Two of these pieces, identical and set opposite each other, close round a pair of flanges at the base joint of a robot arm and wedge them together. The flanges touch at the middle plane, are 100 mm across and together 4 mm thick at the edge, with backs sloping at 15° to necks of 90 mm; the joint carries 210 N m of torque by friction between flange faces from 80 to 100 mm, and 210 N m of tilt by the pressure that keeps these faces shut. The fixed base ends 6.5 mm below the middle plane and turns relative to the clamp, the moving casting starts 6 mm above it, and a rubber band is stretched over a seat of 132 mm, so nothing may stand out beyond that. With the band off, tools reach the clamp only from the side; 800 pieces a year.

The groove must be round and true, so each piece is turned as a full ring in 7075-T6, and then one side is milled away to 1.5 mm past the middle. The 3 mm gap between the halves never closes, so all the pull goes into the wedge.

The groove has the flanges' 15° and stands 0.5 mm clear of their rim and necks, so it bears on the flanks alone. With 5.5 kN in each screw it presses them together with π × 5.5 / tan(15° + 8.5°) = 40 kN. Friction then holds 40 × 0.15 × 45 = 270 N m, against 210. Tilt would start to open the faces at 40 × (50² + 40²) / (4 × 50) = 820 N m, against 210.

The height is 11.5 mm, which leaves 0.75 mm to the base and 0.25 mm to the casting.

Each half has a hole for one M5 × 25 screw at one end and a thread 13.5 mm deep at the other, both 57.5 mm from the axis. One shape thus serves for both halves. The head sits in a slot 9 mm wide, open to the rim, so a key reaches it from the side and it stays under the band.

The part in build123d (millimetres):

```python
"""Clamp half L. The joint's axis is z, pointing up to the moving casting; the flanges' middle plane lies at z = 15.5, and the middle of the gap at y = 0."""

import math
from functools import cache
from typing import NamedTuple
from build123d import *

SEAM = 17  # the pitch seams lie this far to the near side of the centre plane
RING_WIDTH, RING_THICK = 8, 1.5
RUNNING_GAP = 0.5
EDGE = 0.3
HUB_FIT = 0.03
PITCH = {2: 0.4, 2.5: 0.45, 3: 0.5, 4: 0.7, 5: 0.8, 6: 1, 8: 0.5, 12: 0.75, 16: 1}
CLEAR = {2: 2.4, 2.5: 2.9, 3: 3.4, 4: 4.5, 5: 5.5, 10: 11}
HEAD = {2: 3.8, 2.5: 4.5, 3: 5.5, 4: 7, 5: 8.5}  # ISO 4762


class Knuckle(NamedTuple):
    """Where a link's tube swings aside through a neck into the barrel of a pitch joint. Lengths run from the joint's axis."""

    barrel: float
    tube: float
    side: int  # 1: the far side, which holds the motor; -1: the near side, which is driven
    inner: tuple  # where the neck's inner side leaves the seam, and where it has reached the tube
    outer: tuple  # how far its outer side stands off the centre plane, and where it has reached the tube
    waist: tuple  # its least width, where it starts to swell, and where it has reached the tube
    blend: float  # reach of the fillet between neck and barrel
    rim: float  # the cap's seat, off the centre plane
    dome: float  # height of the cap
    wall: float

    @property
    def face(self):
        """The barrel's end at the seam, off the centre plane."""
        return RING_WIDTH / 2 + RUNNING_GAP - SEAM if self.side > 0 else SEAM - RING_WIDTH / 2


SHOULDER = Knuckle(134, 135, 1, (76, 131), (120, 168), (84, 75, 162), 50, 86, 28, 5.5)
SPIGOT, SPLINE_PILOT = 2.5, 2  # length of the pilots
SHIM = 0.2
WAVE_ROOM = 1
SIGNAL_WAY = 134
SIGNAL_PITCH = 5  # the two leads of the signal way lie this far to each side
POST = 5
BRACKET_THICK = 2
READER_HIGH = 2.1
ENCODER_RING, ENCODER_GAP = 1.5, 0.3
GLUE_LENGTH = 5  # of the hollow shaft in the output flange
SHIELD, SHIELD_GAP = 1.2, 0.6  # a collar of the motor shaft keeps the field of the rotor's magnets off the encoder


class Socket(NamedTuple):
    """A socket that lies flat on a board."""

    x: float  # the middle of its mouth
    y: float
    facing: float
    high: float  # its leads, over the board
    deep: float  # they end so far inside it
    plug: float  # its plug stands so far out
    pins: tuple  # to the left of its middle: plus and minus, or U, V and W, or the cores of the bus


XT30 = (2.6, 6, 9)
JST_GH = (2.2, 0.5, 3, (0,))
BUS_PINS = (3.1, 1.25, -0.6, -3.1)
BUS_GH = (*JST_GH[:3], BUS_PINS)


class Discs(NamedTuple):
    """The two round boards of a joint."""

    size: str
    d: float
    bore: float
    thick: float
    posts: float  # radius
    notch: float  # radius at which the notches for motor and brake leads end
    signal_notch: float
    link: tuple  # the stacking header
    brake: tuple  # an upright socket
    rim_power: Socket  # the harness is handed on between the sockets at the rim and those that face the bore
    rim_bus: Socket
    bore_power: Socket
    bore_bus: Socket
    phases: Socket


LARGE_DISCS = Discs("L", 80, 22, 1.6, 32, 28, 33, (-17, -4), (17, -28), Socket(38, 8.5, 0, *XT30, (-2.5, 2.5)), Socket(36.5, -8.5, 0, *BUS_GH),
                    Socket(-9.3, -20, 65, *XT30, (2.5, -2.5)), Socket(10, -14, 125, *BUS_GH), Socket(-14, 29, 180, *XT30, (-3.5, 0, 3.5)))
V_ANGLE, V_PLAY = 15, 0.5  # the flanks of a V-clamp, and its room over neck and rim


class Coupling(NamedTuple):
    """A V-clamp under a seam ring: its two halves wedge a flange of the hub and one of the link ring together."""

    flange: float
    rim: float  # a flange's thickness at its edge
    neck: float
    floor: float  # of the link ring
    outside: float  # the seam ring's seat
    gap: float  # between the halves
    screw_at: float  # radius
    screw_seat: float  # from the middle of the gap
    screw: int  # lengths
    dowel: int


class Joint:
    """One size of joint module: its named sizes, and the levels that follow from them."""

    def __init__(self, **sizes):
        vars(self).update(sizes)
        self.race = -self.roller[2]
        self.clamp_top = self.clamp_rim - SPIGOT
        self.hub_top = self.clamp_top + self.bolt + RUNNING_GAP + self.hub_grip
        self.spline_top = self.race - self.disc
        self.spline_foot = self.spline_top - self.spline[1]
        self.gear_room = self.spline_top + SPLINE_PILOT + 0.5
        self.boss_foot = self.spline_top - self.cup
        self.boss_top = self.boss_foot + self.boss[2]
        self.plate_top = self.boss_top + self.cup_plate
        self.sensor_hub = self.boss_foot - SHIM
        self.sensor_top = self.sensor_hub + SPIGOT
        self.rim_top = self.sensor_top - self.spigots[0]
        self.rim_foot = self.rim_top - self.sensor_rim
        self.gauge_room = self.rim_foot - self.spigots[1] - 0.5
        self.shelf = self.rim_foot - self.motor_flange
        self.journal_top = self.gauge_room - self.shaft_seal[2] - 0.3 - self.snap_ring[1]
        self.journal_foot = self.journal_top - self.ball[2]
        self.stack_top = self.journal_foot - 2
        self.stack_foot = self.stack_top - self.motor[1]
        self.motor_end = self.stack_foot - max(self.winding + 0.5, SHIELD_GAP + SHIELD + ENCODER_RING + ENCODER_GAP + READER_HIGH)
        self.brake_room = self.motor_end - BRACKET_THICK
        self.brake_top = self.brake_room - 0.5
        self.brake_foot = self.brake_top - self.brake[1]
        self.back = self.brake_foot - self.back_wall
        self.tail = self.back - READER_HIGH - ENCODER_GAP - ENCODER_RING
        self.sensor_board = self.back - POST
        self.drive_board = self.sensor_board - self.discs.thick - POST
        self.end = self.drive_board - self.discs.thick
        self.shank_foot = self.stack_top - 4
        self.seal_seat = self.gear_room + self.ball[2] + WAVE_ROOM
        self.flange_top = self.seal_seat + self.nose_seal[2] + GLUE_LENGTH
        self.split = self.hub_top - self.hub_grip / 2
        self.press_bore = self.shank[1] - HUB_FIT
        self.case_circle = (self.motor[0] + self.body) / 4  # radii
        self.lead_circle = self.motor[0] / 2 - 2.8
        self.brake_circle = self.brake[0] / 2 - 3
        self.gauge_lead = (math.sqrt(self.case_circle**2 - SIGNAL_PITCH**2), SIGNAL_PITCH)
        self.gauge_angle = SIGNAL_WAY + math.degrees(math.asin(SIGNAL_PITCH / self.case_circle))


LARGE = Joint(size="L", od=122, bolt=5, bolt_circle=111, register=98, cord=1.5, body=97, case_screw=3, case_sink=0, shelf_thick=13, web=8,
              roller=(70, 100, 13), roller_pitch=84, clamp_rim=6.5, clamp_boss=100, hub_seal=(80, 92, 5), hub_grip=12, hub_bore=32, hub_circles=(49, 70, 44),
              coupling=Coupling(100, 2, 90, 8, SHOULDER.tube - 2 * RING_THICK, 3, 57.5, 12, 25, 20),
              gear=25, teeth=240, disc=7, spline=(85, 10, 75, 63.5, 67), spline_screw=4, cup=31.8, cup_screws=(4, 8, 4.5), cup_plate=2.5, boss=(20, 40, 5.3, 30),
              sensor_rim=9.5, spigots=(3.5, 2.5), spoke=10, spoke_root=27.5, motor_flange=9, shank=(15.6, 18.5, 28), snap_ring=(24.2, 1.2),
              ball=(25, 37, 7), wave_thick=0.5, shaft_seal=(25, 38, 4), nose_seal=(20, 26, 4), tail_ball=(15, 21, 4), tube_bore=(13, 12), reader_circle=20.8,
              motor=(85, 23, 63, 51), winding=5.5, wire=2, brake=(75, 13), brake_flats=22, brake_screw=3, back_wall=4, discs=LARGE_DISCS,
              motor_torque=2.4, motor_speed=1900, motor_amps=12.5, brake_torque=2, gear_torque=(140, 217), torque=(140, 210), power_wire=2.6, lane=3.6,
              grams=dict(roller=(200, 150), spline=215, cup=84, wave=126, stator=461, rotor=191, brake=330, ball=(15, 7), tail_ball=(3, 1.5)))


class Holes(NamedTuple):
    """A set of like holes. Each place lies on the face, with its z pointing out of it."""

    name: str
    places: list
    d: float
    depth: float
    kind: str = "drilled"  # or "tapped", "reamed"
    through: bool = True
    head: tuple = ()  # counterbore: diameter, depth
    sink: float = 0  # countersink diameter
    point: float = 140  # the drill's angle


def ring_solid(profile):
    """A profile of (radius, z) turned about z."""
    return Solid.revolve(Face(Wire.make_polygon([(r, 0, z) for r, z in profile])), 360, Axis.Z)


def drill(holes):
    """Cuts sets of holes out of the part in hand. Blind ones end in the drill's point, under a thread two pitches deeper."""
    cutters = []
    for h in holes:
        r = h.d / 2
        mouth = [(h.head[0] / 2, 0), (h.head[0] / 2, -h.head[1]), (r, -h.head[1])] if h.head else [(h.sink / 2 + 0.1, 0.1), (r, r - h.sink / 2)] if h.sink else [(r, 0)]
        core, run_out = (r - PITCH[h.d] / 2, 2 * PITCH[h.d]) if h.kind == "tapped" else (r - 0.1, 0.7) if h.kind == "reamed" else (r, 0)
        floor = [(core, -h.depth), (core, -h.depth - run_out)] if run_out else []
        end = [(0, -h.depth)] if h.through else [*floor, (0, -h.depth - run_out - core / math.tan(math.radians(h.point / 2)))]
        cutters += [p * ring_solid([(0, mouth[0][1]), *mouth, (r, -h.depth), *end]) for p in h.places]
    add(cutters, mode=Mode.SUBTRACT)


def broken(profile, edge=EDGE):
    """The profile with a chamfer on each square outside corner."""
    points = [Vector(*p) for p in profile]
    turn = math.copysign(1, sum(a.cross(b).Z for a, b in zip(points, points[1:] + points[:1])))
    out = []
    for a, p, b in zip(points[-1:] + points, points, points[1:] + points[:1]):
        into, away = p - a, b - p
        cut = p.X > 0 and turn * into.normalized().cross(away.normalized()).Z > 0.99 and min(into.length, away.length) > 2 * edge + 0.05
        out += [p - into.normalized() * edge, p + away.normalized() * edge] if cut else [p]
    return [(round(p.X, 4), round(p.Y, 4)) for p in out]


def turn(profile, mode=Mode.ADD):
    """Revolves a profile of (radius, z) into the part in hand."""
    revolve(Face(Wire.make_polygon([(r, 0, z) for r, z in profile])), Axis.Z, mode=mode)


def band(inside, outside, low, high):
    return [(inside / 2, low), (outside / 2, low), (outside / 2, high), (inside / 2, high)]


def flank(j, d):
    """The thickness of a V-clamp's flange at that diameter."""
    return j.coupling.rim + (j.coupling.flange - d) / 2 * math.tan(math.radians(V_ANGLE))


def clamp_blank(j):
    c, half = j.coupling, (j.hub_grip - RUNNING_GAP) / 2
    return broken(band(c.neck + 2 * V_PLAY, c.outside, j.split - half, j.split + half))


def clamp_groove(j):
    """The V, from its mouth to its root and back."""
    mouth, root = j.coupling.neck, j.coupling.flange + 2 * V_PLAY
    return [(d / 2, j.split + side * flank(j, d)) for d, side in ((mouth, -1), (root, -1), (root, 1), (mouth, 1))]


def clamp_notch(j):
    """The seat of a screw's head, open to the rim."""
    c = j.coupling
    with BuildSketch(Plane((c.screw_at, c.screw_seat, j.split), (1, 0, 0), (0, 1, 0))) as notch:
        SlotCenterPoint((c.outside / 8, 0), (0, 0), HEAD[j.bolt] + 0.5)
    return notch.sketch.face()


def clamp_holes(j):
    """Each half has the head of one screw and the thread of the other."""
    c = j.coupling
    return [Holes("Clamp screw", [Pos(c.screw_at, c.screw_seat, j.split) * Rot(-90, 0, 0)], CLEAR[j.bolt], c.screw_seat - c.gap / 2),
            Holes("Clamp thread", [Pos(-c.screw_at, c.gap / 2, j.split) * Rot(90, 0, 0)], j.bolt, c.screw - c.screw_seat - c.gap / 2 + 2, "tapped", False)]


@cache
def make_clamp_half(j):
    notch = clamp_notch(j)
    with BuildPart() as half:
        turn(clamp_blank(j))
        turn(clamp_groove(j), Mode.SUBTRACT)
        split(bisect_by=Plane.ZX.offset(j.coupling.gap / 2))
        extrude(notch, j.coupling.outside / 2, (0, 1, 0), mode=Mode.SUBTRACT)
        drill(clamp_holes(j))
    return half.part


result = make_clamp_half(LARGE)
```
